A toy robot's wheel is a four-armed cross with a claw on each arm, split in its middle plane, and this is the outer half for the right side. The steel axle ends 1.1 mm outside the middle plane and is held by an M2 × 6 screw from outside; round it stands the inner half's 7.8 mm tube, ending 0.9 mm outside that plane, and the inner half can take fasteners from the body's side 14.1 mm from the axis on each arm. The claws fit on with sockets 3 mm deep each side of the middle plane and about 11 mm high, centred 39 mm out along the arm; a 4 mm peg of the claw, which takes its screw, crosses the socket 38.5 mm out along the arm. A claw's tip lies 25 mm out along the arm and 35 mm to its side, and a child pushes it with 30 N, in the wheel's plane or sideways, which both halves share.

This half has to clamp the wheel to the axle and carry its share of each claw. It is ABS, hollow, with walls of 1.3 to 1.5 mm, and the mould opens along the axle.

The hub has a cup that fits round the inner half's tube with 0.1 mm of play. Its floor, 1.5 mm thick, lies between axle end and screw head, so the screw clamps plastic on steel and not the cross against the robot.

Four 4 mm bosses take tapping screws from the body's side, so none shows outside. They reach 1.6 mm past the middle plane into the other half and line the two up.

Each arm ends in a knuckle with half of the claw's tongue, 3 mm thick. The tongue's edges bear the claw. In the wheel's plane, 15 N at 38 mm on about 53 mm³ gives 11 MPa; a sideways push is harder on it. Beside the hole for the claw's peg, a plain tongue would have 6.4 mm of its height left, or 9.6 mm³, on which 15 N at 35 mm gives 55 MPa, and it would yield. So a ledge of the knuckle, 2.2 mm high and about 6 mm thick, backs it from below, with 5.7 mm of the tongue's height above it: together (2.2 × 6³ + 5.7 × 3³)/36 = 17.5 mm³, on which 15 N at 35 mm gives 30 MPa. Past the ledge's end the tongue stands alone, 8.8 mm high: 15 N at 29 mm on 13 mm³ gives 33 MPa. ABS yields at about 40 MPa, so the tongue holds, with little to spare. The rod, disc and round boss on each arm are styling.

CAD program (FreeCAD, mm):

```python
"""Right outer cross.

The origin is on the axle's axis, in the wheel's middle plane. The part is drawn as the left one, with its outside toward +z, and mirrored at the end, so that its outside faces -z.
"""

import math
import FreeCAD as App
import Part
from FreeCAD import Vector

WALL = 1.5
DRAFT = 1
CORE_DRAFT = 0.7  # on ribs, posts and bores
WINDOW_DRAFT = 3  # on the edges of hidden openings
PLAY, FIT = 0.1, 0.15  # clearances: the least, and that of pegs, keys, slots and the ends of gears
PILOT_D = 1.6
PASS_D = 2.3
BOSS_D = 4
SPIGOT = 1.2
PILOT_DEPTH = 3.9
ARMS = 4
ARM_HALF, ARM_ROOM, ARM_END = 4.8, 3.3, 32.5
ARM_EDGE = [(7.4, 11.6), (7.1, 21), (6.3, ARM_END), (-3.6, ARM_END), (-7.6, 29.3), (-8.6, 25), (-10.6, 22)]
ARM_HOLLOW = [(6, 8.8), (5.7, 21), (4.9, 31.1), (-3.3, 30.6), (-6.6, 28.3), (-7.2, 24.5), (-8.4, 21.5)]
ARM_BEVEL, BEVEL_DROP = [(-8.6, 9), (-7.7, 26)], 1.7  # the crease along the leading edge
ARM_BOSS, BOSS_FOOT_R, BOSS_TOP_R, BOSS_TOP, BOSS_RING_R = (-2.3, 26), 6.3, 3.6, 6.75, 2.2
BOSS_CORE = [(0, ARM_ROOM), (4, ARM_ROOM), (2.6, 4.8), (0, 4.8)]
HUB_FOOT_R, HUB_TOP_R, HUB_LIP_R, HUB_FLOOR_R, HUB_TOP, HUB_FLOOR, HUB_WELL_D = 9.7, 7.4, 6.4, 5.3, 6.9, 5.3, 4.6
HUB_SEAT = 1.1
HUB_TUBE_D = 7.8
HUB_CUP_D = 10.4
PANEL_LINE = [(-6.5, 6), (-6.5, 13.2), (0, 14.1), (2.3, 7.5)]
GROOVE_W, GROOVE_DEPTH = 0.6, 0.45
CROSS_SCREW = (0, 14.1)
CROSS_PARTING = 0.4  # its boss reaches into the inner cross, which keeps the tip 0.5 off the floor
HEAD_SECTION = [(46.6, 0), (46.2, 4.6), (37.4, 8.5), (31, 5), (30.9, 0)]  # height and half thickness
HEAD_EDGE = [(-14.7, 45.3), (-13.7, 37), (-6, 31.4), (-2.3, 32), (6.7, 32), (6.7, 34.2)]
HEAD_HOLLOW = [(-13.1, 44), (-12.2, 37.8), (-5.6, 33.2), (-5.6, 44.8)]
ROOT_LINE = [(-0.5, 34.2), (-2.3, 34.6), (-3.5, 35.5), (-4, 37.3), (-4.3, 46.3)]  # where knuckle and tread meet
ROD, ROD_HALF, ROD_CHAMFER = [(-7.4, 28.2), (-5.4, 31.1), (-14, 38.2), (-16.7, 36.3), (-16.6, 35.2)], 4, 0.9
ROD_NOTCH, ROD_NOTCH_HALF = [(-17.5, 35.1), (-15.7, 35.3), (-15.8, 36.3), (-17.5, 36.4)], 1.5
DISC_ARC, DISC_HALF, DISC_CHAMFER = [(-14.7, 34.3), (-13.9, 27.8), (-9.6, 22.9)], 3, 0.5
DISC_ROOT = [(-7.5, 22.9), (-3, 32.8), (-13, 35.5)]  # inside arm and head
DISC_LINE = [(-12.9, 32.4), (-12, 28.2), (-8.7, 25.4)]
TONGUE, TONGUE_HALF = [(-5, 33.5), (6.3, 33.5), (6.3, 35), (9.5, 35), (9.5, 33.6), (14.5, 32.9), (15.5, 41.5), (5, 44.1), (-5, 44.3)], 3
TREAD_WALL = 1.3
TREAD_SCREWS = [((-0.3, 38.5), TONGUE_HALF), ((22.5, 34.7), 0)]  # place and parting


def inset(points, by):
    """A closed outline moved inward."""
    turn = math.copysign(1, sum(a[0] * b[1] - a[1] * b[0] for a, b in zip(points, points[1:] + points[:1])))
    out = []
    for a, b, c in zip(points[-1:] + points[:-1], points, points[1:] + points[:1]):
        m, n = (Vector(p[1] - q[1], q[0] - p[0], 0).normalize() * turn for p, q in ((a, b), (b, c)))
        corner = Vector(b[0], b[1], 0) + (m + n) * (by / (1 + m.dot(n)))
        out.append((corner.x, corner.y))
    return out


def polygon(corners):
    """A closed wire through 3D points."""
    return Part.Wire([Part.makeLine(a, b) for a, b in zip(corners, corners[1:] + corners[:1])])


def outline(points, z=0):
    return polygon([Vector(x, y, z) for x, y in points])


def prism(points, z, height):
    """An outline at z, extruded upright."""
    return Part.Face(outline(points, z)).extrude(Vector(0, 0, height))


def head_bar(section):
    """A section of (y, z), extruded along x over the whole head."""
    return Part.Face(polygon([Vector(-20, y, z) for y, z in section])).extrude(Vector(30, 0, 0))


def rise(height, angle):
    return abs(height) * math.tan(math.radians(angle))


def drafted(points, z0, z1, draft=DRAFT):
    """An outline at z0, drawn to z1 with draft."""
    return Part.makeLoft([outline(points, z0), outline(inset(points, rise(z1 - z0, draft)), z1)], True, True)


def turned(profile, at=(0, 0)):
    """A profile of (radius, z), revolved about an upright axis."""
    x, y = at
    face = Part.Face(polygon([Vector(x + r, y, z) for r, z in profile]))
    return face.revolve(Vector(x, y, 0), Vector(0, 0, 1), 360)


def post(at, d, root, tip, draft=CORE_DRAFT):
    """A round post, or the pin that cores a hole; d is at its tip."""
    return turned([(0, root), (d / 2 + rise(tip - root, draft), root), (d / 2, tip), (0, tip)], at)


def hole(at, d, mouth, floor, lead_in=0.3, draft=CORE_DRAFT):
    """A cored hole with a lead-in; d is at its mouth."""
    way = math.copysign(1, floor - mouth)
    return turned([(0, mouth), (d / 2 + lead_in, mouth), (d / 2, mouth + way * lead_in), (d / 2 - rise(floor - mouth - way * lead_in, draft), floor), (0, floor)], at)


def spun(point, angle):
    p = App.Rotation(Vector(0, 0, 1), angle).multVec(Vector(point[0], point[1], 0))
    return p.x, p.y


def each_arm(points):
    return [[spun(p, 360 / ARMS * k) for p in points] for k in range(ARMS)]


def on_each_arm(shape):
    """Copies of the top arm's shape, one for each arm."""
    return [shape.rotated(Vector(0, 0, 0), Vector(0, 0, 1), 360 / ARMS * k) for k in range(ARMS)]


CROSS_EDGE, CROSS_HOLLOW = sum(each_arm(ARM_EDGE), []), sum(each_arm(ARM_HOLLOW), [])


def head_hollow():
    hollow = head_bar(inset([(y, z or -3) for y, z in HEAD_SECTION], TREAD_WALL))
    return hollow.common(drafted(HEAD_HOLLOW, 0, 10))


def knuckle():
    """The end of the top arm: head, rod, quarter disc and the tread's tongue."""
    arc = Part.Arc(*[Vector(x, y, 0) for x, y in DISC_ARC]).toShape()
    root = Part.makePolygon([Vector(x, y, 0) for x, y in [DISC_ARC[-1], *DISC_ROOT, DISC_ARC[0]]])
    disc = Part.Face(Part.Wire([arc] + root.Edges)).extrude(Vector(0, 0, DISC_HALF))
    rim = [e for e in disc.Edges if isinstance(e.Curve, Part.Circle) and e.CenterOfMass.z > DISC_HALF / 2]
    disc = disc.makeChamfer(DISC_CHAMFER, rim)

    line = [Vector(x, y, DISC_HALF) for x, y in DISC_LINE]
    centre = Part.Arc(*line).toShape().Curve.Center
    inner, outer = [[p + (p - centre).normalize() * by for p in line] for by in (-GROOVE_W / 2, GROOVE_W / 2)]
    groove = Part.Wire([
        Part.Arc(*inner).toShape(),
        Part.makeLine(inner[-1], outer[-1]),
        Part.Arc(*outer[::-1]).toShape(),
        Part.makeLine(outer[0], inner[0]),
    ])
    disc = disc.cut(Part.Face(groove).extrude(Vector(0, 0, -GROOVE_DEPTH)))

    end = head_bar(HEAD_SECTION).common(drafted(HEAD_EDGE + ROOT_LINE, 0, 10, CORE_DRAFT))
    rod = Part.makeLoft([outline(ROD), outline(inset(ROD, 0.05), ROD_HALF - 2 * ROD_CHAMFER), outline(inset(ROD, ROD_CHAMFER), ROD_HALF)], True, True)
    end = end.fuse(rod).removeSplitter()
    end = end.cut(drafted(ROD_NOTCH, 0, ROD_NOTCH_HALF, WINDOW_DRAFT))
    end = end.fuse(disc).removeSplitter()
    end = end.fuse(prism(TONGUE, 0, TONGUE_HALF)).removeSplitter()
    end = end.cut(head_hollow())
    return end.cut(post(TREAD_SCREWS[0][0], BOSS_D + 2 * FIT, 0, TONGUE_HALF, 0))


def cross_half():
    """What the outer and the inner cross have in common."""
    cross = drafted(CROSS_EDGE, 0, ARM_HALF)
    (x0, y0), (x1, y1) = ARM_BEVEL
    bevel = [[Vector(x, y, ARM_HALF + 0.1), Vector(x - 3.6, y + skew, ARM_HALF + 0.1), Vector(x - 3.6, y + skew, ARM_HALF - 1.2 * BEVEL_DROP)] for x, y, skew in ((x0, y0, -1.9), (x1, y1, 0))]
    for cutter in on_each_arm(Part.makeLoft([polygon(corners) for corners in bevel], True, True)):
        cross = cross.cut(cutter)

    panel = prism(PANEL_LINE, ARM_HALF, -GROOVE_DEPTH).cut(prism(inset(PANEL_LINE, GROOVE_W), ARM_HALF, -GROOVE_DEPTH))
    for groove in on_each_arm(panel):
        cross = cross.cut(groove)

    hub = turned([(0, ARM_ROOM), (HUB_FOOT_R, ARM_ROOM), (HUB_FOOT_R, ARM_HALF), (HUB_TOP_R, HUB_TOP), (HUB_LIP_R, HUB_TOP), (HUB_FLOOR_R, HUB_FLOOR), (0, HUB_FLOOR)])
    cross = cross.fuse(hub).removeSplitter()
    for end in on_each_arm(knuckle()):
        cross = cross.fuse(end)
    cross = cross.removeSplitter()

    for at, in each_arm([ARM_BOSS]):
        ring, sunk = BOSS_RING_R + GROOVE_W, BOSS_TOP - GROOVE_DEPTH
        boss = turned([(0, 2), (BOSS_FOOT_R, 2), (BOSS_FOOT_R, ARM_HALF), (BOSS_TOP_R, BOSS_TOP), (ring, BOSS_TOP), (ring, sunk), (BOSS_RING_R, sunk), (BOSS_RING_R, BOSS_TOP), (0, BOSS_TOP)], at)
        cross = cross.fuse(boss).removeSplitter()
        cross = cross.cut(turned(BOSS_CORE, at))
    return cross.cut(drafted(CROSS_HOLLOW, 0, ARM_ROOM))


def make_left_outer_cross():
    cross = cross_half()
    cross = cross.fuse(post((0, 0), HUB_CUP_D, ARM_ROOM + 0.2, -HUB_SEAT))
    cross = cross.cut(hole((0, 0), HUB_TUBE_D + PLAY, -HUB_SEAT, HUB_SEAT))
    cross = cross.cut(post((0, 0), HUB_WELL_D, HUB_TOP, HUB_SEAT + WALL))
    cross = cross.cut(hole((0, 0), PASS_D, HUB_SEAT, HUB_TOP))
    for screw, in each_arm([CROSS_SCREW]):
        cross = cross.fuse(post(screw, BOSS_D, ARM_ROOM + 0.2, -SPIGOT - CROSS_PARTING))
        cross = cross.cut(hole(screw, PILOT_D, -SPIGOT - CROSS_PARTING, PILOT_DEPTH - CROSS_PARTING))
    return cross.removeSplitter()


part = make_left_outer_cross()

result = part.mirror(Vector(0, 0, 0), Vector(0, 0, 1))
Part.show(result)
```
